Ten 18650 cells lie side by side in a 36 V pack, alternately turned. Each link joins the plus of one cell to the minus of the next and lets a monitoring board read the voltage there.

Datum: midway between the two cell axes, in the plane of the cell ends.
- Cell axes 19.3 mm apart. The plus cap is 8 mm across, with a paper ring flush round it; the minus end is flat.
- Board: parallel to the row, its edge 0.4 mm inside the plane of the cell ends. The far face is 11.2 mm from the cell axes. The contact lies on that face, opposite the datum, within 5 mm of the edge.
- Current: 10 A steady, 13 A for under a second. The board draws only a trickle.
- No sharp edges, as the paper ring is all that parts plus from can.
- 2,700 a year.

Copper strip 0.2 mm thick is thin enough to weld to a cell by laser and still carries the current. At 8 mm wide it has 1.6 mm², so 10 A is 6.3 A/mm². Over the 19.3 mm between cells it loses about 0.02 W.

The strip runs 4 mm past each cell axis and so covers the plus cap. From its middle a 5 mm tab, narrower because it carries only the board's trickle, runs past the board's edge. It bends 90 degrees with a 0.4 mm inside radius and lies 4 mm deep on the contact, ready to solder.

Strip and tab are one flat blank with one bend, so laser cutting needs no tool. The outer corners are rounded, and tumbling takes off the burrs that could cut through the paper ring.

CAD program (CadQuery, mm):

```python
"""Cell link. The brief's datum is at (4, 0, 0); x runs toward the board, y along the row of cells, z out from their ends."""

import cadquery as cq

CELL_STEP = 19.3
CELL_Y = -225.2
STRIP = 0.2
LINK_SPAN = (-CELL_STEP / 2 - 4, CELL_STEP / 2 + 4)
BMS_Y = (-236.4, -235.2)
BEND_X = 4 + CELL_Y - BMS_Y[0] - 0.4


def make_cell_link():
    """Copper strip, laser welded to the cells, with a tab that is bent over a pad of the protection board."""
    strip = (
        cq.Workplane("XY")
        .box(8, LINK_SPAN[1] - LINK_SPAN[0], STRIP, centered=(False, True, False))
        .edges("|Z and <X")
        .fillet(2)
        .edges("|Z and >X")
        .fillet(1)
    )
    tab = (
        cq.Workplane("XZ")
        .moveTo(8, 0)
        .lineTo(BEND_X, 0)
        .tangentArcPoint((0.4, -0.4))
        .vLine(-4)
        .hLine(STRIP)
        .vLine(4)
        .tangentArcPoint((-0.4 - STRIP, 0.4 + STRIP))
        .lineTo(8, STRIP)
        .close()
        .extrude(2.5, both=True)
        .faces("<Z")
        .edges("|X")
        .fillet(1)
    )
    return strip.union(tab)


result = make_cell_link()
```
